A drone's folding arm is held up by a hand-opened latch. Design its lever. Positions are from the pivot pin, X toward the arm, Z up.

- The pin is 4 mm, held in two ears 10.4 mm apart. The base's floor lies at Z −5. Before its screws are tightened, the base can be shifted 0.6 mm each way along X.
- A compression spring, 6 mm outside and 16 mm free, stands at X −12 in a seat 0.8 mm below that floor. It closes the latch.
- The raised arm's lip fills X 17 to 21.4 and reaches Z 2.9. Its outer face leans 3° toward the pin at the top. Below the hook, the arm has a ledge at Z −6.
- The arm's weight pulls the lip outward with up to 110 N, and a hard landing triples that. This must not open the latch.
- An arm swung up by hand must latch itself, without grease.
- One finger opens it. Spray and dust reach it.
- 1,200 a year.

The pull must pass through the pin, or it will turn the lever. The hook's face therefore follows the lip's 3° lean and runs from 1.5 mm below the pin's level to above it. The 110 N then has no lever arm to open the latch. The face is drawn touching the lip; the base is shifted to set it 0.1 mm clear, so that the hook can drop.

I mill the lever from 6061-T6, 10 mm wide, which leaves 0.2 mm to each ear. The neck over the lip is 8 mm deep. The pull acts about 9 mm below its middle, so 110 × 9 = 1 N m gives roughly 10 MPa, or 30 MPa in a hard landing.

Outside the hook a 35° ramp meets the rising lip and lifts the lever, shallow enough to slide dry. A toe rests on the base when shut. The tail reaches 18 mm back and meets the floor after 16°, which is the open stop. It stands 20 mm high for a finger and holds a 7 mm deep pocket for the spring, leaving 12.8 mm of spring length when shut. The pin hole is reamed to 4.05 mm.

CAD program (FreeCAD, mm):

```python
"""Latch lever, drawn on its side: the origin is on the pin's axis, X points toward the arm, Y is the brief's Z (up), and the width lies along Z."""

import math
import FreeCAD as App
import Part
from FreeCAD import Vector

PLATE_T, FRAME_GAP = 2, 40
RISE = 3
BLOCK_SCREW_X = -24
LIP_X = 0
LATCH_Z, LATCH_PIN, LEVER_W = 49, 4, 10
LATCH_BASE_T = 2
LATCH_TAIL = 18
LATCH_TOE = 9
LATCH_DROP = LATCH_Z - FRAME_GAP - PLATE_T - LATCH_BASE_T
HOOK_TIP, HOOK_THROAT, HOOK_RAMP, RAMP_ANGLE = -1.5, 6, (24, 35), 35
SPRING_X = -12
SPRING_D = 6
SPRING_POCKET = 7


def sin(degrees):
    return math.sin(math.radians(degrees))


def cos(degrees):
    return math.cos(math.radians(degrees))


def tan(degrees):
    return math.tan(math.radians(degrees))


def outline(points):
    """A closed face through (x, y) or (x, y, corner radius)."""
    corners = [Vector(p[0], p[1], 0) for p in points]
    runs = []
    for i, point in enumerate(points):
        corner = corners[i]
        if len(point) == 2:
            runs.append([corner])
            continue
        radius = point[2]
        back = (corners[i - 1] - corner).normalize()
        ahead = (corners[(i + 1) % len(corners)] - corner).normalize()
        half = back.getAngle(ahead) / 2
        setback = radius / math.tan(half)
        middle = (back + ahead).normalize() * (radius / math.sin(half) - radius)
        runs.append([corner + back * setback, corner + middle, corner + ahead * setback])

    edges = []
    for i, run in enumerate(runs):
        edges.append(Part.LineSegment(runs[i - 1][-1], run[0]).toShape())
        if len(run) == 3:
            edges.append(Part.Arc(*run).toShape())
    return Part.Face(Part.Wire(edges))


def hook_x(z):
    """The lip of the raised arm. The hook's face lies on it from below the pin to above it, so the arm's weight can't lift the hook."""
    return (LIP_X - (LATCH_Z + z) * sin(RISE)) / cos(RISE) - BLOCK_SCREW_X


LEVER_OUTLINE = [(-LATCH_TAIL, 0), (-7, 0, 3), (-3, 0.6 - LATCH_DROP, 2), (LATCH_TOE - 2, -LATCH_DROP), (LATCH_TOE, -LATCH_DROP), (14, HOOK_THROAT, 2.5), (hook_x(HOOK_THROAT), HOOK_THROAT, 2.5),
                 (hook_x(HOOK_TIP), HOOK_TIP, 0.5), (HOOK_RAMP[0], HOOK_TIP, 3), (HOOK_RAMP[1], HOOK_TIP + (HOOK_RAMP[1] - HOOK_RAMP[0]) * tan(RAMP_ANGLE), 2),
                 (HOOK_RAMP[1], 14, 2), (-3, 14, 3), (-7, 20, 2), (-LATCH_TAIL, 20, 2)]

profile = outline(LEVER_OUTLINE).translated(Vector(0, 0, -LEVER_W / 2))
lever = profile.extrude(Vector(0, 0, LEVER_W))
pin_bore = Part.makeCylinder((LATCH_PIN + 0.05) / 2, LEVER_W + 2, Vector(0, 0, -LEVER_W / 2 - 1))
spring_pocket = Part.makeCylinder((SPRING_D + 1) / 2, SPRING_POCKET + 1, Vector(SPRING_X, -1, 0), Vector(0, 1, 0))
lever = lever.cut(pin_bore).cut(spring_pocket)

result = lever
Part.show(result)
```
